- Carries one driven wheel outside the wall of a low inspection robot and brings it the torque from inside. Positions run outward along the axis from the body's mounting face.
- Two 6001 bearings (12 x 28 x 8) at −14 to −6 and −2 to 6. Their inner rings turn with this part, which must be located between them.
- Inside: a coupling hub, bore 8, from −26 to −16, with a 2 x 2 x 8 key centred at −21.
- Outside: a spacer on the 12 mm diameter from 6 to 13.5, then the wheel hub, bore 10, from 13.5 to 26.5, with a 3 x 3 x 10 key centred at 19.5.
- A cap seated on the hub at 26.5 is pulled inward by an M4 screw that ends at 19.5.
- 350 N radial at 20; 2 N m peak.
- Rain and wash water at the outer end.
- 800 a year.

The outer end gets wet and there are several diameters to cut, so I take free-machining 303 stainless. It is turned from both ends, and the key seats are milled.

The wheel load acts 18 mm outside the outer bearing's centre: 350 x 18 = 6.3 N m, or 37 MPa in the 12 mm journal. The 8 mm end only carries torque. Counting just the 6.8 mm left beside its key seat, 2 N m gives about 32 MPa.

A 15 mm collar fills the 4 mm between the bearings and locates both inner rings. These turn under a load that stays put, so they must not creep: both journals are 12.005 mm for a light press, ground in one setting so that they share an axis.

The hub and coupling seats are 0.02 mm under size, so those parts slide on. The tip stops at 25.5, 1 mm short of the cap, so the screw clamps the hub and not the axle. Its M4 thread is 8.5 mm deep, beyond the screw's end.

CAD program (OpenSCAD, mm):

```openscad
// Axle.

$fn = 96;
eps = 0.01;

LEAD_IN = 0.4;
PITCH = 0.7;  // M4
SLIP = 0.04;  // half of it comes off the diameter of the hub and coupling seats
MOTOR_SHAFT_D = 8;
BEARING_ID = 12;
BEARING_W = 8;
JOURNAL_D = BEARING_ID + 0.005;
OUTER_BEARING = -2;
INNER_BEARING = -14;
AXLE_SHOULDER = -16;
AXLE_STEP = 13;
AXLE_TIP = 25.5;
COLLAR_D = 15;
AXLE_TAP = 8.5;
COUPLING_HUB = 10;
AXLE_END = AXLE_SHOULDER - COUPLING_HUB;
// DIN 6885 A: width, depth of seat and length for each shaft
KEY_8 = [2, 1.2, 8];
KEY_10 = [3, 1.8, 10];
AXLE_KEY = AXLE_END + COUPLING_HUB / 2;
HUB_KEY = 19.5;
HUB_BORE = 10;

r = JOURNAL_D / 2;
tip = (HUB_BORE - SLIP / 2) / 2;
end = (MOTOR_SHAFT_D - SLIP / 2) / 2;
c = LEAD_IN;
collar = INNER_BEARING + BEARING_W;

function drilled_depth(pitch, depth) = depth + 1.5 * pitch + 0.1;

// A blind metric hole below z = 0: the thread, and the tap drill beyond it.
module tapped(d, pitch, depth) {
    translate([0, 0, -depth])
        cylinder(d = d, h = depth + eps);
    translate([0, 0, -drilled_depth(pitch, depth)])
        cylinder(d = d - pitch, h = drilled_depth(pitch, depth));
}

module key_outline(width, length) {
    hull()
        for (s = [-1, 1])
            translate([0, s * (length - width) / 2])
                circle(d = width);
}

// Where a key stands in a shaft of diameter d, looking along +y.
module key_seat(z, d, key) {
    translate([0, d / 2 - key[1], z])
        rotate([-90, 0, 0])
            linear_extrude(d)
                key_outline(key[0], key[2]);
}

difference() {
    rotate_extrude()
        polygon([
            [0, AXLE_END],
            [end - c, AXLE_END],
            [end, AXLE_END + c],
            [end, AXLE_SHOULDER],
            [r - c, AXLE_SHOULDER],
            [r, AXLE_SHOULDER + c],
            [r, collar],
            [COLLAR_D / 2, collar],
            [COLLAR_D / 2, OUTER_BEARING],
            [r, OUTER_BEARING],
            [r, AXLE_STEP - c],
            [r - c, AXLE_STEP],
            [tip, AXLE_STEP],
            [tip, AXLE_TIP - c],
            [tip - c, AXLE_TIP],
            [0, AXLE_TIP]
        ]);

    translate([0, 0, AXLE_TIP])
        tapped(4, PITCH, AXLE_TAP);

    key_seat(HUB_KEY, HUB_BORE, KEY_10);
    key_seat(AXLE_KEY, MOTOR_SHAFT_D, KEY_8);
}
```
